- Brings 15 A to a wall switch (top) and a receptacle's hot blade (bottom), from one supply or, after a change by hand with pliers, from two.
- Datum: centre of the body's back; x right, y up, z forward.
- Housing: seats for 0.76 mm plate, outer face at x 15.4, between a floor at z 1.7 and stops at z 11.3. Pocket for the blade contact: x 0.6 to 15.4, y -22.4 to -8.75, and on to y -6.9 only for x 0.6 to 10.3. Side open for y ±7.5, out to x 24, below z 11.3; the walls at its ends, y ±7.5 to ±8.75, have slots for the plate from z 6.2 up.
- Wires: #8-32 screws along x at y ±16, z 6.3, tightened to 1.2 N m.
- Switch arm: foot on the inner face, 2 mm rivet at y 25.6, z 5.
- Blade: 1.40 to 1.52 mm thick, centred on x 6.35, y -16.6, tip at z 8.6; nothing above z 22.4, and above z 20.6 only between ribs at x 2.7 and 9.3. Plug grip 13 N over two blades.
- 500,000 a year.

Two screw plates, a blade clip and a removable bridge can all come from one flat blank, so no joint lies between wire and blade. I use hard brass, 0.76 mm, in a progressive die. Extruded collars 0.9 mm high give each wire screw two full threads.

The bridge stands out sideways at the waist, to x 21.2, where pliers can grip it. Its only ties are two necks 1.5 mm wide. Bent to and fro, it breaks off there and leaves the halves 10.2 mm apart.

The clip's leaves stand 0.33 mm apart. Leaves fixed at their roots would yield on a 1.52 mm blade, so they rise from a band that runs back from the plate and loops round at y -8.2. The loop gives with them. Their lips flare to catch the blade.

The upper plate runs to y 28.6, with a 2.1 mm hole for the arm's rivet.

CAD program (CadQuery, mm):

```python
"""Line terminal."""

from math import hypot
import cadquery as cq

BLADE_Y = -16.6
NO8_D = 4.17
SKIRT_Z = 11.3
FLOOR = 1.7
BRASS_T, BRASS_R = 0.76, 0.9  # 0.030 in strip, hard temper H04 (yield 435 MPa); with its collar it holds two full threads
PLATE_X = 15.4  # outer face of the screw plates
PLATE_IN, PLATE_END, PLATE_Z = 8.9, 28.6, 11.2  # the plates end 0.1 below the housing's stops, so that it can close
SCREW_Y, SCREW_Z = 16, 6.3
COLLAR = 0.9
LINK_X, LINK_Z, LINK_ROOT, LINK_TIP = 21.2, 10.9, 6.6, 4.9
LINK_SLOT_X, LINK_SLOT = 18.8, (1.4, 6.2)
LINK_NECK, LINK_GAP_X, LINK_TAB_Z, LINK_RELIEF_Z = 1.5, 16.9, 6.4, 8.9  # bent back and forth, the whole link breaks off at two necks
RETURN_Y, LOOP_Y, LOOP_R = -21.9, -8.2, 1.4  # band that carries a blade clip; its loop is most of the clip's spring
LEAF_W, LEAF_ROOT_R, LEAF_HEEL_R = 5.5, 3, 1.2
OUTER_LEAF = [(8.3, PLATE_Z), (8.3, 14.7), (7.25, 19.3), (8.4, 21.9)]
INNER_LEAF = [(3.8, PLATE_Z), (3.8, 14.7), (6.45, 19.3), (4.7, 21.9)]
ARM_FOOT = 6
RIVET_HOLE = 2.1
RIVET_Z = 5
PLATE_MID, PLATE_BACK = PLATE_X - BRASS_T / 2, PLATE_X - BRASS_T
RIVET_Y = PLATE_END - ARM_FOOT / 2
LINK_GAP = LINK_ROOT - LINK_NECK
BAND_LINE = [(PLATE_MID, -PLATE_IN), (PLATE_MID, RETURN_Y), (OUTER_LEAF[0][0], RETURN_Y), (OUTER_LEAF[0][0], LOOP_Y),
             (INNER_LEAF[0][0], LOOP_Y), (INNER_LEAF[0][0], BLADE_Y - LEAF_W / 2)]
BAND_RADII = [BRASS_R, BRASS_R, LOOP_R, LOOP_R]
LINK_LINE = [(PLATE_MID, LINK_TAB_Z), (PLATE_MID, LINK_Z - BRASS_T / 2), (LINK_X, LINK_Z - BRASS_T / 2)]


def outline(corners):
    """Sketch of a polygon; a corner may carry a fillet radius after its x and y."""
    shape = cq.Sketch().polygon([corner[:2] for corner in corners + corners[:1]])
    for x, y, *radius in corners:
        if any(radius):
            shape.reset().vertices(cq.selectors.NearestToPointSelector((x, y, 0))).fillet(radius[0])
    return shape.reset()


def strip(line, thickness=BRASS_T, radius=BRASS_R):
    """Section of a strip that is bent along a centre line, with one inside radius or a list of them."""
    radii = radius if isinstance(radius, list) else [radius] * (len(line) - 2)
    points = [cq.Vector(*point) for point in line]
    ways = [(b - a).normalized() for a, b in zip(points, points[1:])]
    left, right = [], []
    for p, before, after, r in zip(points, ways[:1] + ways, ways + ways[-1:], [0, *radii, 0]):
        scale = thickness / 2 / (1 + before.dot(after))
        dx, dy = -(before.y + after.y) * scale, (before.x + after.x) * scale
        left_r, right_r = (r, r + thickness) if r else (0, 0)
        if before.cross(after).z < 0:  # right-hand bend
            left_r, right_r = right_r, left_r
        left.append((p.x + dx, p.y + dy, left_r))
        right.append((p.x - dx, p.y - dy, right_r))
    return outline(left + right[::-1])


# screw plate, band and blade clip of the right-hand side
terminal = (
    cq.Workplane("XY", origin=(0, 0, FLOOR))
    .placeSketch(strip(BAND_LINE, radius=BAND_RADII))
    .extrude(PLATE_Z - FLOOR)
)
for leaf in (OUTER_LEAF, INNER_LEAF):
    terminal = terminal.union(
        cq.Workplane("XZ", origin=(0, BLADE_Y, 0)).placeSketch(strip(leaf)).extrude(LEAF_W / 2, both=True)
    )
for y, radius in ((BLADE_Y + LEAF_W / 2, LEAF_ROOT_R), (BLADE_Y - LEAF_W / 2, LEAF_HEEL_R)):
    terminal = (
        terminal.edges("|X")
        .filter(lambda e: hypot(e.Center().y - y, e.Center().z - PLATE_Z) < 0.01)
        .fillet(radius)
    )

plate = (
    cq.Workplane("XY", origin=(PLATE_BACK, PLATE_IN, FLOOR))
    .box(BRASS_T, PLATE_END - PLATE_IN, PLATE_Z - FLOOR, centered=False)
    .cut(cq.Workplane("YZ", origin=(PLATE_BACK, RIVET_Y, RIVET_Z)).circle(RIVET_HOLE / 2).extrude(BRASS_T))
)
web = (
    cq.Workplane("XY", origin=(PLATE_BACK, -PLATE_IN, LINK_TAB_Z))
    .box(BRASS_T, 2 * PLATE_IN, LINK_RELIEF_Z - LINK_TAB_Z, centered=False)
)

# break-off link
tip = [(PLATE_BACK, LINK_ROOT), (LINK_GAP_X, LINK_ROOT), (LINK_X, LINK_TIP, 0.5)]
tip += [(x, -y, *r) for x, y, *r in reversed(tip)]
link = (
    cq.Workplane("XZ")
    .placeSketch(strip(LINK_LINE))
    .extrude(LINK_ROOT, both=True)
    .intersect(cq.Workplane("XY").placeSketch(outline(tip)).extrude(SKIRT_Z))
)
link_openings = (
    cq.Workplane("XY")
    .moveTo((PLATE_BACK + LINK_GAP_X) / 2, 0)
    .rect(LINK_GAP_X - PLATE_BACK, 2 * LINK_GAP)
    .moveTo(LINK_SLOT_X, 0)
    .rect(*LINK_SLOT)
    .extrude(SKIRT_Z)
)

# collars and #8-32 holes of the two screw plates
screws = [(-SCREW_Y, SCREW_Z), (SCREW_Y, SCREW_Z)]
collars = (
    cq.Workplane("YZ", origin=(PLATE_BACK, 0, 0))
    .pushPoints(screws)
    .circle((NO8_D + BRASS_T) / 2)
    .extrude(-COLLAR)
)
threads = (
    cq.Workplane("YZ", origin=(PLATE_X, 0, 0))
    .pushPoints(screws)
    .circle(NO8_D / 2)
    .extrude(-(BRASS_T + COLLAR))
)

result = terminal.union(plate).union(web).union(link).cut(link_openings).union(collars).cut(threads)
```
